Design the wheel that drives a mower's rubber track at 3 km/h from a shaft turning at 83 rpm, with a peak torque of 110 N m. The track has a pitch of 60 mm, measured 7 mm outside its inner face, and drive windows 22 mm across, 30 mm along and 11 mm deep, and it wraps only about 66° of the wheel; the shaft is 25 mm with an 8 × 7 × 32 mm key, and its shoulder and the next bearing's ring leave exactly 40 mm for the hub. It runs in grit and wet grass, and 1,200 are needed a year.

At 83 rpm, ten teeth of 60 mm pitch give 3.0 km/h. The pitch radius is then 95.5 mm, and the track rests on a rim of 88.5 mm.

With two teeth in mesh at most, one may carry all of 110 / 0.0955 = 1,150 N. The teeth are 18 mm thick and 26 mm long at the root, which leaves 2 mm all round in the window. Their flanks lean only 12°, so friction above 0.21 stops the track from climbing. The tips are turned to 198 mm, 0.5 mm short of the window's floor.

Sand-cast ductile iron gives tough teeth without cutting them. The casting sets the web: 12 mm at the rim and 14 mm at the hub, so that it freezes toward a riser on the hub and feeds the thicker teeth. The 48 mm hub keeps 8 mm of iron over the keyway. Bore, keyway, hub faces and tips are machined.

CAD program (CadQuery, mm):

```python
"""Sprocket."""

from math import cos, degrees, radians, sin, tan
import cadquery as cq

KEYWAY = (8, 3.3)
TEETH = 10
SPROCKET_R = 88.5
TOOTH_H = 13
SPROCKET_T = 18
TOOTH_ROOT, TOOTH_FLANK = 26, 12  # flanks so steep that the track's pull doesn't lift it off
SPROCKET_TIPS, SPROCKET_HUB, SHAFT_D = 198, (48, 40), 25
SPROCKET_WEB = (12, 14)  # at the rim and at the hub: it freezes toward the riser and so feeds the teeth


def polar(r, angle, centre=(0, 0)):
    """A point at r from centre; the angle is counted from the second axis toward the first."""
    return centre[0] + r * sin(radians(angle)), centre[1] + r * cos(radians(angle))


SPROCKET_RIM = SPROCKET_R - 9
SPROCKET_POCKET = [(SPROCKET_RIM, SPROCKET_T / 2), (SPROCKET_RIM - 1, SPROCKET_WEB[0] / 2, 3), (SPROCKET_HUB[0] / 2 + 4, SPROCKET_WEB[1] / 2, 3), (SPROCKET_HUB[0] / 2 + 2.5, SPROCKET_T / 2)]


def rounded(plane, points):
    """A polygon; a third number rounds that corner."""
    outline = cq.Workplane(plane)
    for i, here in enumerate(points):
        before, after = points[i - 1], points[(i + 1) % len(points)]
        p, r = cq.Vector(*here[:2]), (here[2] if len(here) > 2 else 0)
        start = p
        if r:
            a, b = (cq.Vector(*before[:2]) - p).normalized(), (cq.Vector(*after[:2]) - p).normalized()
            half = a.getAngle(b) / 2
            start = p + a * (r / tan(half))
            middle = p + (a + b).normalized() * (r / sin(half) - r)
            end = p + b * (r / tan(half))
        outline = outline.lineTo(start.x, start.y) if i else outline.moveTo(start.x, start.y)
        if r:
            outline = outline.threePointArc((middle.x, middle.y), (end.x, end.y))
    return outline.close()


def sprocket_outline():
    root, tip = TOOTH_ROOT / 2, TOOTH_ROOT / 2 - TOOTH_H * tan(radians(TOOTH_FLANK))
    tooth = [(SPROCKET_R, -root, 3), (SPROCKET_R + TOOTH_H, -tip, 2), (SPROCKET_R + TOOTH_H, tip, 2), (SPROCKET_R, root, 3)]
    corners = []
    for k in range(TEETH):
        turn = 360 * k / TEETH
        for r, across, fillet_r in tooth:
            corners.append((*polar(r, turn + 90 + degrees(across / r)), fillet_r))
        corners.append((*polar(SPROCKET_R + 1, turn + 90 + 180 / TEETH), 60))
    return rounded("XY", corners)


def keyway(bore, size, length):
    width, reach = size[0], bore / 2 + size[1]
    return cq.Workplane("XY").box(reach, width, length, centered=(False, True, True))


pocket = rounded("XZ", SPROCKET_POCKET).revolve(360, (0, 0, 0), (0, 1, 0))

sprocket = (
    sprocket_outline().extrude(SPROCKET_T / 2, both=True)
    .intersect(cq.Workplane("XY").circle(SPROCKET_TIPS / 2).extrude(SPROCKET_T / 2, both=True))
    .cut(pocket)
    .cut(pocket.mirror("XY"))
    .union(cq.Workplane("XY").circle(SPROCKET_HUB[0] / 2).extrude(SPROCKET_HUB[1] / 2, both=True))
    .cut(cq.Workplane("XY").circle(SHAFT_D / 2).extrude(SPROCKET_HUB[1], both=True))
)
sprocket = sprocket.faces("<Z or >Z").edges(cq.selectors.RadiusNthSelector(0)).chamfer(0.5)
sprocket = sprocket.cut(keyway(SHAFT_D, KEYWAY, 2 * SPROCKET_HUB[1]))

result = sprocket
```
